Two of these sit end to end on each motor shaft and carry the rotor magnets, so 80,000 are needed a year. Radii are from the shaft axis.

Requirements:
- Shaft seat of 22.015 mm diameter. A 4 x 4 x 20 key stands in it with its top at radius 12.5.
- Eight magnets, each 25 long, 11.5 wide and 4 thick, with flat backs and crowned outsides that must end at radius 20.2. They are bonded, then banded with glass tape.
- The magnets' flux closes through this part.
- Every piece must have the same angle between key and poles, as two are clocked against each other.
- Torque 3.6 N m at peak; speed up to 5,000 rpm, at which each magnet pulls outward with about 39 N.
- Dry, warm space inside the motor.

The part must conduct flux and has the same section over its whole 25 mm, which suits pressing and sintering in steel. Only the bore is ground, for a press fit of 0.015 mm on the shaft.

Magnets 4 mm thick that end at radius 20.2 put the flats at 16.2. Each bed is 11.8 mm wide, so a magnet drops in with 0.3 mm of play for the adhesive. The 36 mm outside leaves low ribs between the beds, which place the magnets and take their sideways push.

The keyway lies under a rib. There it leaves 3.7 mm of steel to the nearest bed, where under the middle of a bed it would leave 3.2. Its corners are rounded to 1 mm. The lead-ins at both ends of the bore finish in a small flat, so that the punches have no feather edge.

The part in CadQuery (millimetres):

```python
"""Rotor yoke."""

import cadquery as cq

LEAD_IN = 0.5
HUB_KEY = (4, 4, 10)
HUB_KEY_DEPTH = 2.5
KEY_PLAY = 0.12
KEYWAY_R = 1
YOKE_BORE = 22
POLES, YOKE_D, YOKE_FLAT, YOKE_L = 8, 36, 16.2, 25
MAGNET_W = 11.5
MAGNET_PLAY = 0.3


def sintered_bore(d, length, stock):
    """A bore whose lead-ins end in a flat, so that the punches have no feather edge."""
    r = d / 2
    mouth = [(r + 0.7, 0), (r + 0.2, LEAD_IN), (r - stock, LEAD_IN)]
    points = [(0, 0), *mouth, *[(x, length - z) for x, z in reversed(mouth)], (0, length)]
    return cq.Workplane("XZ").polyline(points).close().revolve(360, (0, 0, 0), (0, 1, 0))


def sintered_keyway(bore, length):
    """Toward -x, with round corners."""
    width, height, _ = HUB_KEY
    reach = bore / 2 + height - HUB_KEY_DEPTH + KEYWAY_R / 2
    return (
        cq.Workplane("XY")
        .center(-reach / 2, 0)
        .rect(reach, width + KEY_PLAY)
        .extrude(length)
        .edges("|Z")
        .fillet(KEYWAY_R)
    )


stock = 0.0

# beds for the magnets, with ribs between; the keyway lies under a rib
beds = (
    cq.Workplane("XY")
    .polarArray(YOKE_FLAT + 2, 180 / POLES, 360, POLES)
    .rect(4, MAGNET_W + MAGNET_PLAY)
    .extrude(YOKE_L)
)

yoke = (
    cq.Workplane("XY")
    .circle(YOKE_D / 2)
    .extrude(YOKE_L)
    .cut(beds)
    .cut(sintered_keyway(YOKE_BORE, YOKE_L))
    .cut(sintered_bore(YOKE_BORE, YOKE_L, stock))
)

result = yoke
```
